At the tail of a small quadcopter, one video antenna with a 4 mm stem and two receiver aerials in 3 mm tubes need a holder that points them up and back, with the receiver pair spread apart. It fits on two hexagon spacers, 4 mm across flats and 20 mm tall, standing 16.2 mm apart with flats to the sides, and must go on before the roof and then stay up without screws. Taking the point midway between the spacers as datum, the roof's underside is at their tops and its rear edge reaches 3.1 mm back. Propellers sweep to 14.6 mm from the midline. The craft crashes often and may lie in a car at 60 °C; 500 are needed a year.

Three tubes at different angles on two sleeves would need a costly mould, so at 500 a year the mount is printed, in PETG, which stands 60 °C.

The sleeves are 10.6 mm tall, with walls of 1 mm or a little more. Each is slit so that it springs, and two ribs pinch opposite flats of the spacer by 0.2 mm in all. The outer sides are cut flat, 11.2 mm from the midline.

The video tube rises at 42°. The aerial tubes splay 28° to each side, so they stand 56° apart, and they stay within 13.4 mm of the midline. A bridge 8.2 mm high braces all three, with two 2.4 mm holes for the wires.

The tube bores are drilled after printing, to 3.97 and 2.95 mm, for a light push fit. Slits underneath let them open. A collar on the video tube keeps a cable tie from slipping off.

The model, in CadQuery:

```python
"""Antenna mount. Its origin is midway between the spacers, on its own underside, 10.6 below the roof's; y points back and z up."""

import math
import cadquery as cq

TAIL_POST_X = 8.1
POST_AF = 4.0
TAIL_X = 11.2
MOUNT_H, SLEEVE_D, SLEEVE_FLAT_X = 10.6, 7.2, TAIL_X
SLEEVE_BORE, SLEEVE_AF, SLEEVE_R = 5.2, POST_AF + 0.2, 1.5  # round bores with two flats, which leave an even wall
SLEEVE_MOUTH, SLEEVE_LEAD_IN = 5.0, 0.8
SLEEVE_SLIT, SLEEVE_SLIT_AT = 0.7, (-1.7, -0.8)
RIB_ANGLE, RIB_D, RIB_GRIP = 240, 1.4, 0.1
BRIDGE_H = 8.2
WIRE_HOLE, WIRE_HOLE_X, WIRE_HOLE_Y = 2.4, 4.0, 3.1  # lead the aerials' wires down to their tubes' feet
BRIDGE_OUTLINE = [(0, -0.7, 5), (7.2, -3.4, 0.9), (7.2, 3.4, 0.9), (6, 8.1, 1.7)]  # it braces the three tubes
VIDEO_TIP, VIDEO_RISE = (0, 12.3, 13.2), 42
VIDEO_D, COLLAR_D, COLLAR_L, SLIT_W, SLIT_FROM = 7.4, 8.6, 3.4, 1.2, 1.7
VIDEO_BORE = 5 / 32 * 25.4  # a push fit on the 4 mm stem of a U.FL video antenna, which the buyer ties behind the collar
AERIAL_TIP, AERIAL_RISE, AERIAL_SPLAY = (11.1, 11.6, 11.5), 55, 28
AERIAL_D, AERIAL_BORE = 5.5, 2.95  # grips the receiver's 3 mm aerial tubes
TUBE_BORES = (VIDEO_BORE, AERIAL_BORE, AERIAL_BORE)
TUBE_L, TUBE_CHAMFER = 26.0, 0.3  # the tubes run on into the bridge and end at its faces
TUBE_SLIT_W, TUBE_SLIT_L, TUBE_LEAD_IN = 0.8, 7.5, 0.4


def whole(half):
    """All corners of an outline that is symmetric about the y axis."""
    return half + [(-x, y, r) for x, y, r in reversed(half) if x]


def rounded(corners, height):
    """The plate inside a list of corners, each rounded to its radius."""
    plate = cq.Workplane("XY").polyline([corner[:2] for corner in corners]).close().extrude(height)
    for x, y, radius in corners:
        plate = plate.edges(cq.selectors.NearestToPointSelector((x, y, height / 2))).fillet(radius)
    return plate


def tube_end(tip, rise, splay=0):
    """The plane of a tube's open end; its normal points down the tube."""
    rise, splay = math.radians(rise), math.radians(splay)
    along = cq.Vector(math.sin(splay), math.cos(splay) * math.cos(rise), math.cos(splay) * math.sin(rise))
    return cq.Plane(origin=tip, xDir=along.cross(cq.Vector(0, 0, 1)), normal=along * -1)


def tube_ends():
    """The video antenna's tube, then the two aerials'."""
    return [tube_end(VIDEO_TIP, VIDEO_RISE),
            *[tube_end((side * AERIAL_TIP[0], *AERIAL_TIP[1:]), AERIAL_RISE, side * AERIAL_SPLAY) for side in (1, -1)]]


def sleeve_bores():
    """Both bores, each with its flats, its slit and its ribs."""
    flats = cq.Workplane("XY").rect(SLEEVE_AF, SLEEVE_D).extrude(MOUNT_H)
    slit = (
        cq.Workplane("XY")
        .box(SLEEVE_D / 2, SLEEVE_SLIT, MOUNT_H, centered=(False, True, False))
        .rotate((0, 0, 0), (0, 0, 1), RIB_ANGLE)
        .translate((*SLEEVE_SLIT_AT, 0))
    )
    ribs = (
        cq.Workplane("XY")
        .polarArray(POST_AF / 2 - RIB_GRIP + RIB_D / 2, RIB_ANGLE, 360, 2)
        .circle(RIB_D / 2)
        .extrude(MOUNT_H)
    )
    bore = (
        cq.Workplane("XY")
        .circle(SLEEVE_BORE / 2)
        .extrude(MOUNT_H)
        .intersect(flats)
        .edges("|Z")
        .fillet(SLEEVE_R)
        .union(slit)
        .cut(ribs)
        .translate((TAIL_POST_X, 0, 0))
    )
    return bore.union(bore.mirror("YZ"))


video, *aerials = tube_ends()
mount = (
    cq.Workplane(video)
    .circle(VIDEO_D / 2)
    .extrude(TUBE_L)
    .union(cq.Workplane(video).circle(COLLAR_D / 2).extrude(COLLAR_L))
)
for end in aerials:
    mount = mount.union(cq.Workplane(end).circle(AERIAL_D / 2).extrude(TUBE_L))
for end in (video, *aerials):
    mount = mount.faces(cq.selectors.NearestToPointSelector(end.origin.toTuple())).chamfer(TUBE_CHAMFER)
mount = mount.intersect(cq.Workplane("XY").box(2 * TUBE_L, TUBE_L, TUBE_L, centered=(True, False, False)))
mount = mount.union(rounded(whole(BRIDGE_OUTLINE), BRIDGE_H))
mount = mount.cut(
    cq.Workplane("XY")
    .pushPoints([(WIRE_HOLE_X, WIRE_HOLE_Y), (-WIRE_HOLE_X, WIRE_HOLE_Y)])
    .circle(WIRE_HOLE / 2)
    .extrude(TUBE_L)
)
sleeves = (
    cq.Workplane("XY")
    .pushPoints([(-TAIL_POST_X, 0), (TAIL_POST_X, 0)])
    .circle(SLEEVE_D / 2)
    .extrude(MOUNT_H)
    .intersect(cq.Workplane("XY").rect(2 * SLEEVE_FLAT_X, 2 * SLEEVE_D).extrude(MOUNT_H))
)
mount = mount.union(sleeves).cut(sleeve_bores())
for x in (-TAIL_POST_X, TAIL_POST_X):
    mount = mount.cut(
        cq.Solid.makeCone(SLEEVE_MOUTH / 2, SLEEVE_MOUTH / 2 - SLEEVE_LEAD_IN, SLEEVE_LEAD_IN, cq.Vector(x, 0, 0))
    )
for end, bore in zip((video, *aerials), TUBE_BORES):
    mount = (
        mount.cut(cq.Workplane(end).circle(bore / 2).extrude(TUBE_L))
        .cut(cq.Solid.makeCone(bore / 2 + TUBE_LEAD_IN, bore / 2, TUBE_LEAD_IN, end.origin, end.zDir))
        .cut(cq.Workplane(end).center(0, -COLLAR_D / 2).rect(TUBE_SLIT_W, COLLAR_D).extrude(TUBE_SLIT_L))
    )
mount = mount.cut(
    cq.Workplane(video)
    .workplane(offset=SLIT_FROM)
    .center(0, COLLAR_D / 2)
    .rect(SLIT_W, COLLAR_D)
    .extrude(TUBE_L)
)

result = mount
```
